When the dust bin of a vacuuming robot is pushed home, this seal has to close two air ports between the bin and the robot. On the robot's side, with x from its centre and heights from the floor, the lower port spans x = −30.3 to 36.3 mm and 14.9 to 32.3 mm in height, and the upper one x = −12.4 to 34.4 mm and 51 to 60.4 mm; the bin's flat wall comes straight toward them and stops 2 mm away. A small latch holds the bin against the seal, so the push should stay below 20 N, also after years of weekly emptying in fine dust; 50,000 sets are needed a year.

The latch's limit decides this part: the seal must be soft and narrow. It is cut from 3 mm foam, which the 2 mm gap squeezes by a third. Soft open-cell polyurethane then presses with about 15 kPa.

Each port gets a frame 3 mm wide. Together with the link between them they cover about 920 mm², so the push is 920 × 0.015 = 14 N. Frames of twice the width would pass 20 N.

The openings follow the ports to about 0.5 mm, so hardly any foam hangs into the air stream to catch fluff. Inner corners have a radius of 1.5 mm.

A strip 3 mm wide joins both frames. The seal is then one piece, cut in one stroke on a steel-rule die, and it is placed once with both frames at the right distance.

CAD program (build123d, mm):

```python
"""Port gasket. A narrow frame round each port, drawn lying flat: x is from the robot's centre, y is the height from the floor, and z is the foam's thickness. It is of soft open-cell polyurethane, 15 kPa when squeezed by a third: 14 N on the bin."""

from build123d import *

DECK_TOP = 15
PORT_X = (-30, 36)
PORT_TOP = 32
PORT_FOAM = 3
DUCT_X = (-14, 36)
DUCT_WALL = 1.6
BIN_OUTLET = (51, 60)


def rect(x0, y0, x1, y1, radius=0.0):
    with BuildSketch() as outline:
        with Locations(((x0 + x1) / 2, (y0 + y1) / 2)):
            Rectangle(abs(x1 - x0), abs(y1 - y0))
        if radius:
            fillet(outline.vertices(), radius)
    return outline.sketch


def grown(corners, by):
    return (corners[0] - by, corners[1] - by, corners[2] + by, corners[3] + by)


def around(at, width, length):
    return (at[0] - width / 2, at[1] - length / 2, at[0] + width / 2, at[1] + length / 2)


def die_cut(outline, thickness):
    with BuildPart() as piece:
        extrude(outline, amount=thickness, dir=(0, 0, 1))
    return piece.part


width = 3
openings = [(PORT_X[0] - 0.4, DECK_TOP + 0.4, PORT_X[1] + 0.4, PORT_TOP + 0.4), (DUCT_X[0] + DUCT_WALL, BIN_OUTLET[0], DUCT_X[1] - DUCT_WALL, BIN_OUTLET[1] + 0.4)]
link = rect(*around((sum(DUCT_X) / 2, (PORT_TOP + BIN_OUTLET[0]) / 2), width, BIN_OUTLET[0] - PORT_TOP - width))

result = die_cut(link + [rect(*grown(opening, width), 1.5 + width) - rect(*opening, 1.5) for opening in openings], PORT_FOAM)
```
